Halfway along a gloved finger, a soft actuator must stay centred on the finger's back while it slides lengthwise.

- The finger's cloth sleeve measures 22 x 13 mm outside, with corners of radius 5.
- A satin tape under the actuator, 10 mm wide and 0.3 mm thick, lies on the sleeve's back and slides by 9.6 mm.
- The actuator's underside is 0.8 mm above the sleeve's back.
- The finger bends at creases on both sides of this place. Between them, from 28 to 39 mm from the finger's root, it stays straight.
- A rubber cage covers the palm side, so nothing can pass round there.
- Loads are light: side knocks and the actuator's weight of 0.4 N.
- Make 50 a year.

A full ring is ruled out by the cage, and the flat of the back leaves only 1 mm for a seam on each side of the sliding tape. So this is a satin strap laid over the back and down both sides, where it is sewn.

The satin is 0.3 mm thick. Over the tape its underside runs 0.4 mm above the sleeve, which gives the sliding tape 0.1 mm of play, and 0.1 mm stays free below the actuator.

At 6 mm wide and set in the middle of the straight length, it keeps 2.5 mm from each crease and doesn't stiffen the joints. The corners follow the sleeve's radius of 5 mm. Each leg ends where the sleeve's lower corner begins, which leaves 3 mm of flat side for the seam. I cut it from tape and shape it over a finger-sized form.

Sewn only at its legs, the strap would hold the sliding tape down but not centre it: the tape could creep round the sleeve's corner, about 4.5 mm to either side. So the strap steps down onto the sleeve beside the tape, and on each side a row of stitches through strap and sleeve holds it there, 6.5 mm from the middle, where the corner has barely begun. The step leaves the tape 0.5 mm to either side. Should a knock flatten it, the stitches stop the tape after 1.5 mm. At these rows the strap lies 0.5 mm below the actuator, which is room for the thread. A film of 0.1 mm, 11 mm wide, lies on the tape while the rows are sewn, so that the step takes shape with the tape's play, and is then drawn out.

The part in CadQuery (millimetres):

```python
"""Finger keeper. A belt loop over the sleeve's back, between two creases, sewn to the sleeve's sides and on both sides of the sliding tape.
z runs toward the fingertip from the loop's near edge, which lies 30.5 mm from the finger's root; y points to the finger's back."""

import cadquery as cq

CLOTH = 1
FINGER_W, FINGER_T, FINGER_R = 20, 11, 4
SKIN = FINGER_T / 2 + CLOTH  # from a digit's middle to the cloth's outside
TAPE_T = 0.3
TAPE_R = 0.5
RUNNER_PLAY = 0.1
ROOM_W = 11.4  # inside the step over the sliding tape; its rounded edges leave that tape, 10 wide, 0.5 to either side
KEEPER_W = 6


def sleeve_and_tape(grow=0.0):
    """The outline of the sleeve, with the sliding tape's room on its back."""
    sleeve = (
        cq.Workplane("XY")
        .rect(FINGER_W + 2 * (CLOTH + grow), 2 * (SKIN + grow))
        .extrude(KEEPER_W)
        .edges("|Z")
        .fillet(FINGER_R + CLOTH + grow)
    )
    room = (
        cq.Workplane("XY")
        .rect(ROOM_W + 2 * grow, 2 * (SKIN + TAPE_T + RUNNER_PLAY + grow))
        .extrude(KEEPER_W)
        .edges("|Z")
        .fillet(TAPE_R + grow)
    )
    return sleeve.union(room)


def finger_keeper():
    """The strap lies on the sleeve and steps up over the sliding tape. A row of stitches, undrawn, holds it down on each side, 6.5 from the middle."""
    below = (  # the legs end where the sleeve's lower corners begin
        cq.Workplane("XY")
        .center(0, FINGER_R - FINGER_T / 2 - FINGER_T)
        .rect(2 * FINGER_W, 2 * FINGER_T)
        .extrude(KEEPER_W)
    )
    return sleeve_and_tape(TAPE_T).cut(sleeve_and_tape()).cut(below)


result = finger_keeper()
```
